Design the long wall of a battery bay that passes straight through a robot's welded steel chassis; there is one on each side of the battery, so 120 a year. Measured from the middle of the wall's lower edge, the chassis sides cross it between x = ±89.5 and ±92 mm, and the wall ends at x = ±170, at one end against the plate that closes the bay, at the other against the frame round the open mouth through which the battery slides. It stands on the bay's floor, and the roof lies on it at a height of 219.5. The battery weighs 12 kg, is 310 long and 200 high, and is guided sideways by a nylon strip 320 by 16 mm, stuck to the wall with its middle 32.5 above the floor. Outside the chassis sides the bay meets splashing water; inside them it is dry.

The wall is a flat rectangle, 340 by 219.5 mm, laser-cut from 2.5 mm S235 so that it can be welded to floor, roof, sides and ends. It needs no bend, because its neighbours stiffen all four edges.

A window of 140 by 140 mm with 20 mm corners takes out about 0.38 kg. Its place follows from the neighbours. It reaches only to x = ±70, inside the chassis sides, so the wetted ends stay closed. Its lower edge is 57.5 mm above the floor, 17 mm clear of the guide strip, which is therefore backed along its whole length. A band of 22 mm remains under the roof. The plate is symmetrical, so one cut part serves both sides of the battery.

The model, in CadQuery:

```python
"""Bay wall. Runs across the chassis and out through both its sides; y is the height above the ground, so the wall's lower edge lies at y = 107.5."""

import cadquery as cq

SHEET = 2.5
TUB_Z = 105
BAY_X = 170
BAY_Z = TUB_Z + SHEET
BAY_TOP = 327
BAY_WINDOW = (140, 140)
BAY_WINDOW_Z = 235

window = (
    cq.Workplane("XY")
    .center(0, BAY_WINDOW_Z)
    .rect(*BAY_WINDOW)
    .extrude(SHEET)
    .edges("|Z")
    .fillet(20)
)

wall = (
    cq.Workplane("XY")
    .center(0, (BAY_Z + BAY_TOP) / 2)
    .rect(2 * BAY_X, BAY_TOP - BAY_Z)
    .extrude(SHEET)
    .cut(window)
)

result = wall
```
